Frame behind the side door of a PCR instrument, 400 a year. It carries a sprung flap above and a pull-off cover below. In mm: x from the front seam, z from the bench.
- Base, top at z 42: M4 threads at x 100, 210 and 320, 12 behind the frame's outer face.
- A tray swings out through x 96 to 380, z 174 to 192; the flap's spring arm turns at x 81, z 159 to 184. The flap is 330 wide about x 244; as it opens, its foot swings in through the frame from z 156 up.
- A module slides out: 164 wide about x 244, z 72.5 to 155.
- Flap hinges: M3 threads at x 70.5/417.5, z 158.5/174.5.
- Cover: two grommets for 12 mm holes at x 110/378, z 135; a lip 180 wide rests on an edge at z 71. Pull 15 N.
- Snap-in switch, 16 mm hole: x 115, z 95. Switch and grommets suit 1.5 mm sheet.
- Press-in studs: M3 at x 82/98, z 205; M4 at x 81, z 120.
- Flap stop: z 193.5 to 208.5, glued to the sheet above z 197.

One sheet can hold the hinges, switches and cover in fixed places round both openings, so the frame is laser-cut from galvanised steel and folded once. The snap-in parts ask for 1.5 mm, and steel gives press-in studs a firm grip.

The opening is T-shaped. The upper part is 334 mm wide, from z 151 to 197, for the swinging tray, the flap's foot and spring arm, and the top of the module. The foot has 2 mm clear on each side. Below, 188 mm is enough: 12 mm clear on each side of the module. The sheet left beside it, 94 mm wide, takes the grommets, the switch and the spring's stud behind the cover. The sill at z 71 carries the cover's lip and lies 1.5 mm below the module.

Above the opening a 14 mm band remains for the flap's stop and two studs.

The foot is a 20 mm flange turned inward onto the base. Its 5.5 mm holes give the M4 screws 0.75 mm of shift each way, to centre the flap in the case. They lie 6 mm clear of the bend, so folding does not distort them.

The model, in OpenSCAD:

```openscad
// Bay frame.

$fn = 96;

function grid(xs, ys) = [for (x = xs, y = ys) [x, y]];
function row(count, pitch, middle = 0) =
    [for (i = [0 : count - 1]) middle + (i - (count - 1) / 2) * pitch];
function shifted(points, by) = [for (p = points) p + by];

DOOR_X = 244;
DOOR_W = 332;
DOOR_Z0 = 69;
DOOR_Z1 = 197;
SHEET = 1.5;
BASE_Z = 42;
FRAME_Y = -237.5;
FLAP_Z = 166.5;
FLAP_EYE = [DOOR_X - DOOR_W / 2 + 3, -229, 162.5];
ANCHOR_Z = 120;
INTERLOCK = [115, 95];
COVER_PINS = grid(row(2, 268, DOOR_X), [135]);
REED = [28.5, 6, 6];
REED_ASIDE = 6;
FLAP_MAGNET = [FLAP_EYE[0] + 3, FLAP_Z + 23];
FLAP_REED = [FLAP_MAGNET[0] + REED_ASIDE, DOOR_Z1 - REED[1] / 2];
CLEAR_3 = 3.4;
FRAME_FEET = grid(row(3, 110, 210), [FRAME_Y + 12]);
HINGE_X = row(2, DOOR_W + 15, DOOR_X);
HINGE_HOLES = grid(HINGE_X, row(2, 16, FLAP_Z));
REED_HOLES = grid(row(2, 16), [-11]);
FLAP_REED_HOLES = [for (p = REED_HOLES) [FLAP_REED[0] + p[0], FLAP_REED[1] - p[1]]];

low = BASE_Z + 2 * SHEET;
width = DOOR_W + 44;
flange_height = 20;
eps = 0.01;

// Section of the sheet and its bent leg, y across and z up.
module section(t = SHEET, r = SHEET) {
    translate([0, low])
        square([t, DOOR_Z1 + 14 - low]);
    translate([r + t, low])
        intersection() {
            difference() {
                circle(r + t);
                circle(r);
            }
            translate([-r - t, -r - t])
                square(r + t);
        }
    translate([r + t, BASE_Z])
        square([flange_height - r - t, t]);
}

// The door opening, x across and z up, with all corners rounded.
module opening(r = 2) {
    half = [
        [94, DOOR_Z0 + 2],
        [94, 151],
        [DOOR_W / 2 + 1, 151],
        [DOOR_W / 2 + 1, DOOR_Z1]
    ];
    other = [for (i = [3 : -1 : 0]) [-half[i][0], half[i][1]]];
    offset(r = -r)
        offset(r = 2 * r)
            offset(delta = -r)
                polygon(shifted(concat(half, other), [DOOR_X, 0]));
}

// Holes through the upright sheet; points give x and z.
module drill(points, d) {
    for (p = points)
        translate([p[0], -eps, p[1]])
            rotate([-90, 0, 0])
                cylinder(d = d, h = SHEET + 2 * eps);
}

difference() {
    translate([DOOR_X - width / 2, 0, 0])
        rotate([90, 0, 90])
            linear_extrude(width)
                section();

    translate([0, SHEET + eps, 0])
        rotate([90, 0, 0])
            linear_extrude(SHEET + 2 * eps)
                opening();

    for (p = shifted(FRAME_FEET, [0, -FRAME_Y]))
        translate([p[0], p[1], BASE_Z - eps])
            cylinder(d = 5.5, h = SHEET + 2 * eps);

    drill(HINGE_HOLES, CLEAR_3);
    drill(COVER_PINS, 12);
    drill([INTERLOCK], 16);
    drill(FLAP_REED_HOLES, 3);
    drill([[FLAP_EYE[0], ANCHOR_Z]], 4);
}
```
